The screw cap of a laboratory carboy is an open ring; this piece closes its centre and carries the seal. Other centres, with tubing ports, will use the same place. Heights are from the neck's rim.

Requirements:
- Neck: 76 mm bore, flat rim out to 85 mm.
- Seal: a silicone O-ring, 76 × 2.5 mm, squeezed 15 to 30 % on the rim. It must stay with this piece when the cap is off, and not be crushed by overtightening.
- Cap: a ledge with an 82.3 mm bore, from +5 to +8 mm, pushes down with about 170 N. Four springy catches in it, at +6.5 mm, reach in to 81 mm diameter. Above the ledge the cap is open.
- A thumb from above pushes the piece down and out of the cap.
- Touches the sample; steam at 121 °C. 20,000 a year.

The sample and the steam point to PP, and the seal groove to injection moulding. The core forms that groove in one piece of steel, so no seam crosses it.

The groove's floor sits 2 mm above the rim, which squeezes the 2.5 mm ring by 20 %. The groove is 1.9 mm deep, so its outer wall lands on the rim at 24 % and overtightening goes no further. Twenty-four small ribs leave 2 mm beside the inner wall; they pinch the ring and hold it in when the cap is off.

Below the groove a 75.6 mm pilot enters the 76 mm bore and centres the ring on the rim. The 85.2 mm flange takes the ledge's push. Above it the 82 mm body has a catch groove 0.6 mm deep, ramped both ways so that a thumb can push the piece out; two slides free it. The body is a hollow dome with a 3 mm roof, whose top stands 25 mm above the groove's floor.

The part in build123d (millimetres):

```python
"""Cap insert. The closed centre of the cap, with the O-ring's groove. Z = 0 is the groove's floor, 2 mm above the neck's rim. A thumb pushes it out, and a ported adapter can take its place."""

from build123d import *

CAP_WALL = 3
SNAP = 0.5
SNAP_RAMP = 35
INSERT_D, INSERT_H, INSERT_EDGE = 82, 25, 5
FLANGE_D, PILOT_D, PILOT_BORE, PILOT_L = 85.2, 75.6, 73.4, 3  # the pilot centres the insert in the neck
GLAND_D, GLAND_W, GLAND_H = 76.8, 3.2, 1.9  # the O-ring's groove; its wall lands on the rim at 24% of squeeze
NIBS, NIB_R, NIB_GAP = 24, 1, 2  # ribs in the groove pinch the O-ring and keep it in
FIT = 0.1  # play a side where moulded pieces run


def outline(*corners):
    """Adds a polygon to the open sketch; a third number rounds that corner."""
    with BuildSketch(mode=Mode.PRIVATE) as shape:
        Polygon(*[corner[:2] for corner in corners], align=None)
        for x, y, radius in (corner for corner in corners if any(corner[2:])):
            fillet(shape.vertices().sort_by_distance((x, y, 0))[0], radius)
    add(shape.sketch)


def nub(tip, z):
    """Adds the section of the insert's catch to the open sketch: a ridge at radius tip, ramped both ways."""
    with Locations((tip, z)):
        Trapezoid(CAP_WALL, 0.8, SNAP_RAMP, rotation=90, align=(Align.CENTER, Align.MAX))


r, inner, outer, end = INSERT_D / 2, GLAND_D / 2, GLAND_D / 2 + GLAND_W, -GLAND_H - PILOT_L
with BuildPart() as insert:
    with BuildSketch(Plane.XZ, mode=Mode.PRIVATE) as groove:
        nub(r - SNAP - FIT, 1.5 * CAP_WALL)
    with BuildSketch(Plane.XZ):
        outline((0, INSERT_H), (r - 0.3, INSERT_H, INSERT_EDGE), (r, 2 * CAP_WALL), (r, CAP_WALL), (FLANGE_D / 2, CAP_WALL),
                (FLANGE_D / 2, -GLAND_H), (outer + 0.05, -GLAND_H), (outer, 0), (inner, 0), (inner - 0.05, -GLAND_H),
                (PILOT_D / 2, -GLAND_H), (PILOT_D / 2 - 0.05, end + 1.2), (PILOT_D / 2 - 0.5, end), (PILOT_BORE / 2, end),
                (PILOT_BORE / 2 - 0.3, INSERT_H - CAP_WALL, INSERT_EDGE - CAP_WALL), (0, INSERT_H - CAP_WALL))
    revolve(axis=Axis.Z)
    revolve(groove.sketch, Axis.Z, mode=Mode.SUBTRACT)
    with BuildSketch():
        with PolarLocations(inner + NIB_GAP + NIB_R, NIBS):
            Circle(NIB_R)
    extrude(amount=-GLAND_H)

result = insert.part
```
